- Keeps slings from slipping out of a small hoist's load hook; it opens inward under the thumb and springs shut.
- Datum: a 2.5 mm rivet through a lug on the hook, 9 mm thick.
- When shut, it rests against the inside of the hook's tip, about 8.5 mm toward the mouth and 38 mm below the rivet.
- It swings inward by about 46°.
- A torsion spring sits on the rivet in a slot in the lug. One of its legs, 15 mm long, pushes the latch outward from within.
- Forces: about 5 N from the thumb, and knocks from slack slings. It never carries the load.
- Splashing water and dirt. We need 30,000 a year, at very low cost.

Slack slings push on the latch from inside, so it needs stiffness along its length but little strength. A channel gives that from thin sheet: a back and two cheeks in 1.21 mm DC01, which folds without cracking at a 1 mm inside radius.

The channel is 12 mm wide outside, which leaves 9.6 mm inside and about 0.3 mm on each side of the lug. The cheeks guide the latch on the rivet through 2.6 mm holes, and the spring's leg lies hidden between them.

It reaches 38 mm below the rivet, so its end lands behind the hook's tip and cannot be pushed outward past it. The back stops 1 mm below the rivet's centre, where only the cheeks run on round the lug.

A progressive die carries the strip by the latch's back and folds both cheeks in one stroke. Tumbling takes off the burrs, and zinc keeps off rust.

The part in CadQuery (millimetres):

```python
"""Hook latch. Channel that hangs from its rivet along -Y, its back toward the hook's mouth."""

import cadquery as cq

LATCH_SHEET = 1.21
LATCH_LENGTH = 38
LATCH_BACK = 5.5
LATCH_WIDTH = 12
LATCH_HOLE_D = 2.6


def channel_block(back, width, radius):
    """A block from x = -5 to the back, rounded along both back edges."""
    return (
        cq.Workplane("XY")
        .box(back + 5, 2 * LATCH_LENGTH, width, centered=(False, True, True))
        .translate((-5, 0, 0))
        .edges("|Y and >X")
        .fillet(radius)
    )


def outline(*corners):
    """A polygon extruded both ways; a third number rounds that corner."""
    body = (
        cq.Workplane("XY")
        .polyline([corner[:2] for corner in corners])
        .close()
        .extrude(LATCH_WIDTH, both=True)
    )
    for x, y, radius in (corner for corner in corners if len(corner) == 3):
        body = body.edges(cq.selectors.NearestToPointSelector((x, y, 0))).fillet(radius)
    return body


channel = channel_block(LATCH_BACK + LATCH_SHEET, LATCH_WIDTH, 1 + LATCH_SHEET).cut(
    channel_block(LATCH_BACK, LATCH_WIDTH - 2 * LATCH_SHEET, 1)
)
side = outline(
    (-4, 4, 3),
    (-4, -5, 3),
    (2, -LATCH_LENGTH, 1),
    (8, -LATCH_LENGTH),
    (8, -1),
    (3.5, -1, 0.8),
    (3.5, 4, 2),
)
rivet_hole = cq.Workplane("XY").circle(LATCH_HOLE_D / 2).extrude(LATCH_WIDTH, both=True)

result = channel.intersect(side).cut(rivet_hole)
```
